- Top plate of a drone's two-blade folding propeller; 18,000 a year.
- Datum: the rotor's axis, with x through both blade pivots.
- Pivots at x ±22 mm: an M5 bolt passes the plate and clamps it on an 8 mm steel bush. Under the plate lies a 16 mm washer that it must cover.
- Hub block under the middle: about 15 x 24 mm, the same height as the bushes, with four M3 screws at (±4.3, ±8.5).
- Each blade pulls outward with an estimated 2 kN at 6,200 rpm. The hub below takes half, this plate the other half.
- The blades swing 92 degrees each way beneath it.
- Wet with spray mist, and in the airflow.

The two blades pull against each other, so this plate is a tie between the pivots, with about 1 kN in it. At a pivot the plate is 21.6 mm wide; less the 5.2 mm hole and at 2.66 mm thick that leaves 44 mm², or 23 MPa. 5052-H32 yields at about 195 MPa.

The outline is a stretched octagon, 64 mm long. It is 29 mm wide in the middle, where the four 3.4 mm screw holes weaken it, and tapers to the ends, where it still covers the 16 mm washers. The corners are rounded to 6 mm. There is also a 5.2 mm hole in the centre.

It is flat, so one stroke blanks and pierces it, and the holes keep their places from plate to plate, which helps balance. Tumbling takes off the burrs and anodising protects it from the spray.

The part in CadQuery (millimetres):

```python
"""Hub plate."""

import cadquery as cq

HUB_SCREWS = [(x, y) for x in (-4.3, 4.3) for y in (-8.5, 8.5)]
HUB_PLATE_T = 2.66
HUB_OUTLINE = [(32, -8.5), (32, 8.5), (6, 14.5), (-6, 14.5), (-32, 8.5), (-32, -8.5), (-6, -14.5), (6, -14.5)]
HUB_CORNER = 6
PIVOT_R = 22


def make_hub_plate():
    return (
        cq.Workplane("XY")
        .polyline(HUB_OUTLINE)
        .close()
        .extrude(HUB_PLATE_T)
        .edges("|Z")
        .fillet(HUB_CORNER)
        .faces(">Z")
        .workplane(origin=(0, 0, 0))
        .pushPoints(HUB_SCREWS)
        .hole(2 * 1.7)
        .pushPoints([(-PIVOT_R, 0), (0, 0), (PIVOT_R, 0)])
        .hole(2 * 2.6)
    )


result = make_hub_plate()
```
